- Pivot between a robot's swinging link arm and the rod eye of the cylinder that helps to lift it.
- Datum: the outer face of the arm's boss, 96 mm across.
- The boss has two 50 mm bores in line, at depths of 0 to 60 mm and 116 to 144 mm, closed at the bottom. The eye sits in the 56 mm slot between them.
- The eye's spherical bearing has a 50 mm bore, and its inner ring is 54 mm wide.
- Load: up to 67 kN across the pin at 88 mm depth, always pulling, varying with every stroke.
- Goes in and comes out from the outer face only; must not turn or wander.
- Dust and wash water.
- 1,000 a year.

Bearing and bores set the diameter at 50 mm, so the questions are strength, wear and holding. The inner bore carries the larger share, about 39 kN, and lies some 41 mm from the load. Taken as a point load, that bends the pin to 39,000 × 41 / 12,270 = 130 MPa. Quenched and tempered 42CrMo4 takes this with ample reserve.

The bearing's inner ring can creep on the pin, so the journal is induction-hardened and then ground, 0.04 mm under 50. The rest stays tough.

The pin is turned in one piece with a head 88 mm across and 10 thick, which fits the boss's face. Three M8 screws on a 70 mm circle stop it turning and coming out; their holes are drilled in a jig. The shank is 142 mm long, 2 mm short of the bore's floor, so that the head seats first. A chamfered tip finds the second bore. Blackening doesn't build up on the fit, but it holds off rust only while it is oiled, and wash water takes the oil away. So the shank goes in with water-resistant grease, and head and screws are waxed once they are tight.

The second bore is closed, the head lies flat on a wider boss, and its three holes are plain, so none of them gives a hold to pull the pin out by. An M16 thread, 24 mm deep in the middle of the head, takes a slide hammer, and a plastic plug keeps it shut. Its drilled hole ends 18 mm into the shank, well short of where the pin bends most. The cylinder pulls even at rest, so its pressure is let down and the arm propped before the screws come out.

CAD program (CadQuery, mm):

```python
"""Crank pin."""

import cadquery as cq

PITCH = {3: 0.5, 4: 0.7, 5: 0.8, 6: 1, 8: 1.25, 10: 1.5, 12: 1.75, 16: 2, 20: 2.5, 24: 3, 30: 3.5}
CLEARANCE = {3: 3.2, 4: 4.5, 5: 5.5, 6: 6.6, 8: 9, 10: 11, 12: 13.5, 16: 17.5, 20: 22, 24: 26}
PLAY = 0.04
CRANK_FACE = -328
CRANK_FLOOR = -184
PIN_D = 50
CRANK_PIN_HEAD = (88, 10)
CRANK_PIN_CIRCLE = 70


def tap_drill(d, depth):
    """Diameter and depth of the hole under a thread."""
    pitch = PITCH[d]
    return round(d - pitch + 0.01, 1), depth + 2 * pitch


CRANK_PIN_LENGTH = CRANK_FLOOR - CRANK_FACE - 2
SLIDE_HAMMER = (16, 24)  # the only hold to pull the pin out by


def pin_profile(tip, shoulder, head):
    """Half section of a headed pin, from its tip."""
    r, big, top = (PIN_D - PLAY) / 2, head[0] / 2, shoulder + head[1]
    return [(r - 1, tip), (r, tip + 2), (r, shoulder), (big - 0.5, shoulder), (big, shoulder + 0.5), (big, top - 2), (big - 2, top)]


CRANK_PIN_PROFILE = pin_profile(-CRANK_PIN_LENGTH, 0, CRANK_PIN_HEAD)

pin = (
    cq.Workplane("XZ")
    .polyline([(0, CRANK_PIN_PROFILE[0][1]), *CRANK_PIN_PROFILE, (0, CRANK_PIN_PROFILE[-1][1])])
    .close()
    .revolve(360, (0, 0), (0, 1))
)

# screws
pin = (
    pin.copyWorkplane(cq.Workplane("XY", origin=(0, 0, CRANK_PIN_HEAD[1])))
    .polarArray(CRANK_PIN_CIRCLE / 2, 0, 360, 3)
    .circle(CLEARANCE[8] / 2)
    .cutBlind(-CRANK_PIN_HEAD[1])
)

# slide hammer
core, deep = tap_drill(*SLIDE_HAMMER)
pin = (
    pin.faces(">Z").workplane(origin=(0, 0, CRANK_PIN_HEAD[1]))
    .circle(SLIDE_HAMMER[0] / 2)
    .cutBlind(-SLIDE_HAMMER[1])
    .faces(">Z").workplane(origin=(0, 0, CRANK_PIN_HEAD[1]))
    .circle(core / 2)
    .cutBlind(-deep)
)

result = pin
```
